Cables and an air hose run down through the hollow elbow joint of a robot arm. Around them spins the reducer's input shaft, at up to 3,000 rpm. Something has to stand between the two.

Datum: floor of the seat in the hub below, on the joint's axis.

- The hub has a round seat, 33 mm across and 13.5 mm deep. It turns slowly, by 150° either way, and the leads twist as it does.
- Shaft and belt pulley spin from 17 to 105 mm above the datum. Their narrowest bore is 35 mm.
- Leads: one of 8 mm and three of 6 mm. They are pulled through with connectors up to 16 mm across already fitted, one after another.
- The leads must not chafe at either end.
- Nothing may work loose, as the joint is closed in service.

The yearly number is 200.

A plain pipe fixed in the slow hub shields the leads over the whole spinning length. It is 108 mm long, so it ends 3 mm above the pulley.

Its outside is 32.94 mm: 0.06 mm under the seat, which is the gap for retaining compound, and 1 mm clear of the 35 mm bore all round. The bore is 28 mm. A 16 mm connector beside the 8 mm hose takes 24 mm, so the harness goes through made up.

That leaves a wall of about 2.5 mm. I turn it from steel tube, since the bonded end and the small running gap both need a true outside. All four end edges have 0.8 mm chamfers, which lead it into the seat and keep the leads off a sharp rim. The steel is blackened.

CAD program (CadQuery, mm):

```python
"""Elbow pipe."""

import cadquery as cq

BOND = 0.06
ELBOW_PIPE = (33, 28, 108)


def pipe_shape(d, bore, length, edge=0.8):
    return (
        cq.Workplane("XY")
        .circle((d - BOND) / 2)
        .circle(bore / 2)
        .extrude(length)
        .faces("|Z")
        .edges()
        .chamfer(edge)
    )


size = ELBOW_PIPE

result = pipe_shape(*size)
```
